Design the upright of a small filling head that couples gas to a balloon nozzle from below.

Datum: the nozzle's vertical axis and the top of the head's foot plate.
- The upright stands on the foot plate and carries a table whose underside is at 246 mm.
- A guide shelf joins its front at 181 to 189 mm. A round bush flange of 34 mm radius, centred on the axis, lies on the shelf.
- Room: 34 to 70 mm behind the axis, up to 74 mm wide.
- A 0.3 kg heater is screwed to its back with two M5 screws, on the centre line at 70 and 160 mm.
- Load: a fork on the table takes 295 N upward on the nozzle's axis. It should move by less than 0.1 mm.
- Rain and frost; parts are welded on.
- Ten a year.

Stiffness matters more than strength here, and the part stands in rain, so I choose a box tube of stainless steel 304. It needs no paint, and foot, shelf and table weld straight onto it. At ten a year it is sawn from stock, 246 mm long with square ends.

The section is 30 x 50 x 3 mm, with the 50 mm side across. Its front face lies 35 mm behind the nozzle's axis, 1 mm clear of the bush flange, which keeps the lever short. That gap has no room for a weld bead, so the shelf is welded to the column from below.

The axis is then 50 mm from the column's middle, so 295 N bend it with 14.8 N m. Over 3,910 mm³ of section modulus, with the tube's rounded corners, that is 3.8 N/mm². The top leans by about 0.04 mm, which lifts the fork by less than 0.02 mm.

Two M5 threads in the back wall, 90 mm apart, hold the heater; 3 mm of wall is enough for 0.3 kg.

CAD program (CadQuery, mm):

```python
"""Head column. z = 0 is the top of the foot plate; x = 0 is the column's middle, 50 mm behind the nozzle's axis, and +x points to that axis."""

import cadquery as cq

DECK = 1400
PEDESTAL_TOP = 1045
GROOVE_Z = (-81, -71)
HEAD_FOOT = (170, 590, 55, 10)
HEAD_HEATER_Z = 1170
HEAD_HEATER_SCREWS = [(0, -45), (0, 45)]
HEAD_Z = PEDESTAL_TOP + HEAD_FOOT[3]
HEAD_COLUMN = (30, 50, 3)
HEAD_T = 8
FORK_Z = DECK + sum(GROOVE_Z) / 2
FORK_TABLE_Z = FORK_Z - 15


def box_tube(section, length):
    """Sawn tube along z."""
    w, h, wall = section
    bore = (
        cq.Workplane("XY")
        .box(w - 2 * wall, h - 2 * wall, length, centered=(True, True, False))
        .edges("|Z")
        .fillet(wall / 2)
    )
    return (
        cq.Workplane("XY")
        .box(w, h, length, centered=(True, True, False))
        .edges("|Z")
        .fillet(1.5 * wall)
        .cut(bore)
    )


screws = [(0, HEAD_HEATER_Z - HEAD_Z + z) for _, z in HEAD_HEATER_SCREWS]
screw_holes = (
    cq.Workplane("YZ", origin=(-HEAD_COLUMN[0] / 2, 0, 0))
    .pushPoints(screws)
    .circle(5 / 2)
    .extrude(HEAD_COLUMN[2])
)

result = box_tube(HEAD_COLUMN, FORK_TABLE_Z - HEAD_T - HEAD_Z).cut(screw_holes)
```
